A cable drum on a hand-cranked reel needs its shaft. Positions are along the axis from the middle between the side plates, with the crank at plus.

- Bearings: 20 mm bore, 7 mm wide, inner faces at −132 and +132. A spring draws the shaft toward plus, so that it locates on the plus bearing.
- Drum hubs: 22 mm bore, 6 mm keys 16 mm long, starting at −114.5 and +73.5.
- Chain sprocket: 22 mm bore, set screw at +114.
- Brake wheel and crank: 20 mm bores, 5 mm cross pins at +157 and +189. The crank's socket ends at +198.
- Slip ring: driven from the minus end at −147 by a soft sleeve, 12.2 mm across and 6 mm long. Its 4 mm lead must reach the drum's inside near −87.
- Loads: 490 N cable pull on the hubs; 16 N m at the brake, whose shoe presses on the wheel from one side, at +163 and 13.8 mm from the axis, with up to 1.8 kN when wet.
- Wet, outdoors. 300 a year.

Every seat here is round and on one axis, so the shaft is turned from stainless 303, which machines well and stands the wet.

The body is 22 mm for the hubs and sprocket, and both ends step down to 20 mm. The plus shoulder at 132 locates the shaft. The other stops at −131.5, so 0.5 mm stays free and the bearings can't be clamped against each other.

The minus end is bored 10 mm to −81.5, and a 9 mm cross hole at −87.5 lets the lead out. The mouth opens to 12 mm, so that the sleeve grips.

The left hub sits on this hollow part, and the right one lies 54 mm from its bearing's middle. The cable's bending stays under 490 × 54 = 26 N m; even over the hollow part's 1,000 mm³ that is 26 MPa before the keyway's notch. The brake shoe bends the shaft more, as it presses 27.5 mm outside the plus bearing's middle. The friction that holds the 16 N m also drags the wheel sideways, with 16 / 0.0138 = 1,160 N. Square to the shoe's 1,800 N, that makes 2,140 N, and 2,140 × 27.5 = 59 N m, which is 75 MPa over the 20 mm journal's 785 mm³. Even added together, cable and brake make 101 MPa, about half of 303's yield of about 200 MPa.

The brake's 16 N m load its pin with 16 / 0.02 = 800 N on each side. A flat 1 mm deep takes the sprocket's set screw.

The model, in build123d:

```python
"""Drum shaft. z runs along the axis from the middle between the side plates, toward the crank. The cable's cores go in at the cross hole and out to the slip ring, whose rotor a soft sleeve drives."""

from build123d import *

KEY_DEPTH = {4: 2.5, 6: 3.5}
LEAD_IN = 0.4
END_PLAY = 0.25
PX = (1, 0, 0)
NY = (0, -1, 0)
ROTOR_SLEEVE = (9.8, 12.2, 6)
FRAME_X = 145
SIDE_T = 4
DRUM_X = -12.5
DRUM_W = 208
DRUM_X0, DRUM_X1 = DRUM_X - DRUM_W / 2, DRUM_X + DRUM_W / 2
HUB_L = 20
SHAFT_D = 22
JOURNAL_D = 20
SHAFT_X0 = -147
SHAFT_X1 = 197
CORE_HOLE_X = DRUM_X0 + 29
BLOCK_T = 13
BRAKE_PIN_Z = 8
CRANK_X = 175
CRANK_PIN = 14
CHAIN_X = 121


def across(x):
    """The sketch plane (y, z) at x; it faces +x."""
    return Plane.YZ.offset(x)


def half_section(points):
    """The face through (r, z) points; a third number chamfers that corner."""
    outline = []
    for k, p in enumerate(points):
        here = Vector(p[0], 0, p[1])
        if len(p) == 2:
            outline.append(here)
        else:
            outline += [here + (Vector(q[0], 0, q[1]) - here).normalized() * p[2] for q in (points[k - 1], points[(k + 1) % len(points)])]
    return Face(Wire.make_polygon(outline))


def turned(*points, mode=Mode.ADD):
    revolve(half_section(points), Axis.Z, mode=mode)


def bored(spots, into, *profile):
    """A stepped hole at each spot: profile is (diameter, depth) from the mouth inward."""
    tool = Solid.revolve(half_section([(0, profile[0][1]), *((d / 2, z) for d, z in profile), (0, profile[-1][1])]), 360, Axis.Z)
    add([Plane(p, z_dir=into).location * tool for p in spots], mode=Mode.SUBTRACT)


def holes(spots, into, d, depth):
    bored(spots, into, (d, 0), (d, depth))


def block(x0, x1, y0, y1, z0, z1, mode=Mode.ADD):
    with Locations(((x0 + x1) / 2, (y0 + y1) / 2, (z0 + z1) / 2)):
        Box(abs(x1 - x0), abs(y1 - y0), abs(z1 - z0), mode=mode)


def keyway(d, w, z0, z1):
    """In a shaft along z, on its +x side."""
    with BuildSketch() as s:
        with Locations((0, (z0 + z1) / 2)):
            SlotOverall(z1 - z0, w, rotation=90)
    extrude(across(d / 2 - KEY_DEPTH[w]) * s.sketch, 2 * w, dir=PX, mode=Mode.SUBTRACT)


SHOULDER_X = FRAME_X - BLOCK_T  # the drag spring draws the shaft's shoulder against the crank side's bearing
FREE_SHOULDER_X = 2 * END_PLAY - SHOULDER_X
HUB_KEYS = (DRUM_X0 + 2, DRUM_X1 - HUB_L + 2)

r, journal, sleeve = SHAFT_D / 2, JOURNAL_D / 2, SHAFT_X0 + ROTOR_SLEEVE[2] + 1
with BuildPart() as p:
    turned((5, sleeve), (6, sleeve), (6, SHAFT_X0, LEAD_IN), (journal, SHAFT_X0, 0.5), (journal, FREE_SHOULDER_X), (r, FREE_SHOULDER_X, 0.3), (r, SHOULDER_X, 0.3), (journal, SHOULDER_X),
           (journal, SHAFT_X1, 0.5), (0, SHAFT_X1), (0, CORE_HOLE_X + 6), (5, CORE_HOLE_X + 6))
    holes([(0, r, CORE_HOLE_X)], NY, 9, r)
    for z in HUB_KEYS:
        keyway(SHAFT_D, 6, z, z + 16)
    holes([(0, r, z) for z in (FRAME_X + SIDE_T + BRAKE_PIN_Z, CRANK_X + CRANK_PIN)], NY, 5, SHAFT_D)
    block(r - 1, r, -r, r, CHAIN_X - 11, CHAIN_X - 3, Mode.SUBTRACT)

result = p.part
```
